This is the fixed half of a drone's outrunner motor; 480 a year. Heights count from the tops of four posts that carry it. The posts are 14 mm wide at x ±26, with inner faces at y ±23 and outer faces at ±33. An M5 screw comes through each along y, 7 mm below the tops.

A stator of 96 mm bore and 128 mm outside sits from 22 to 47 mm up. The shaft runs in two 25 x 47 x 12 bearings, at −8 to 4 and 37 to 49. A spinning ring of 136 mm bore and 141 mm outside starts at 17. A three-pole plug, 12.8 x 33.8 mm, passes up at x −59.5.

The motor gives 42 N m at peak and 500 N of thrust. Cooling air must get through and rain must get out, clear of a cover that reaches to y ±35.6, and to ±38 at its ribs. Some motors hang upside down.

Bearings and stator must share one axis, so I turn the base from 6061-T6 and mill only what isn't round.

A tube with a 3.5 mm wall holds the upper bearing, and a second wall, 2.5 mm thick, carries the stator. The space between them is hollow to save mass. The stator is bonded: 42 N m over a seat of 96 x 25 mm makes about 0.1 MPa of shear.

Below, a foot 66 x 45.9 mm stands between the posts and swells round the lower bearing. Torque presses the foot's corners on the posts: 42 N m / 52 mm = 0.8 kN. Four M5 threads in its sides hold it in either attitude, and the motor comes off as a unit.

A skirt reaches out to 70 mm radius under the spinning ring, with 1.5 mm between them. Of its eight slots, 34 x 13 mm each, seven let air in and one takes the plug. Two 6 mm drains at y ±41 empty the hollow outside the cover.

CAD program (CadQuery, mm):

```python
"""Motor base."""

import cadquery as cq

CLAMP_X = 26
CLAMP_T = 14
POST_Y = 23
MOTOR_FOOT = 13
FOOT_SCREW_Z = -7
STATOR_BORE = 96
STATOR_Z = (22, 47)
BEARING_D = 47
BEARING_W = 12
BEARING_Z = (-8, 37)
BEARING_SEAT = 46.98
VENT_R = 59.5
BASE_DRAIN_Y, BASE_DRAIN_D = 41, 6  # rain leaves the base's hollow outside the pod cover
PITCH = {3: 0.5, 4: 0.7, 5: 0.8, 6: 1, 8: 1.25, 10: 1.5}
SIDES = (1, -1)


def tapped(d, depth):
    """Blind threads, drilled two pitches deeper."""
    core, drilled = (d - PITCH[d]) / 2, depth + 2 * PITCH[d]
    return (
        cq.Workplane("XY")
        .polyline([(0, 0), (d / 2, 0), (d / 2, depth), (core, depth), (core, drilled), (0, drilled + 0.6 * core)])
        .close()
        .revolve(360, (0, 0, 0), (0, 1, 0))
    )


def base_profile():
    """The turned outline of the motor base in (radius, z)."""
    seat, bore, low, top, foot = STATOR_BORE / 2 - 0.02, BEARING_SEAT / 2, BEARING_Z[0] + BEARING_W, BEARING_Z[1] + BEARING_W, -MOTOR_FOOT
    return [(bore + 0.5, foot), (41, foot), (41, 0), (50, 0), (51, 1), (51, 7), (70, 13), (70, 15.5), (50, 15.5), (50, STATOR_Z[0]), (seat, STATOR_Z[0]), (seat, top - 0.5), (seat - 0.5, top),
            (bore + 0.5, top), (bore, top - 0.5), (bore, BEARING_Z[1]), (21.5, BEARING_Z[1]), (21.5, low), (bore, low), (bore, foot + 0.5)]


def motor_foot():
    """The tenon that stands between the clamps' posts; it swells round the lower bearing."""
    plane = cq.Workplane("XY", origin=(0, 0, -MOTOR_FOOT))
    return (
        plane.rect(2 * CLAMP_X + CLAMP_T, 2 * POST_Y - 0.1)
        .extrude(MOTOR_FOOT)
        .edges("|Z")
        .fillet(2)
        .union(plane.circle(BEARING_D / 2 + 3).extrude(MOTOR_FOOT))
        .edges("|Z")
        .filter(lambda e: 1 < abs(e.Center().x) < 20)
        .fillet(8.5)
    )


round_foot = cq.Workplane("XY", origin=(0, 0, -MOTOR_FOOT)).rect(90, 90).extrude(MOTOR_FOOT).cut(motor_foot())
hollow = cq.Workplane("XY", origin=(0, 0, 4)).circle(45.5).circle(27).extrude(46)
vents = cq.Workplane("XY").polarArray(VENT_R, 0, 360, 8).slot2D(34, 13, 90).extrude(16)
drains = (
    cq.Workplane("XY")
    .pushPoints([(0, s * BASE_DRAIN_Y) for s in SIDES])
    .circle(BASE_DRAIN_D / 2)
    .extrude(STATOR_Z[0])
)

base = (
    cq.Workplane("XZ")
    .polyline(base_profile())
    .close()
    .revolve(360, (0, 0, 0), (0, 1, 0))
    .cut(hollow)
    .cut(round_foot)
    .cut(vents)
    .cut(drains)
)
for x in SIDES:
    screw = tapped(5, 13.5).translate((x * CLAMP_X, -(POST_Y - 0.05), FOOT_SCREW_Z))
    base = base.cut(screw).cut(screw.rotate((0, 0, 0), (0, 0, 1), 180))

result = base
```
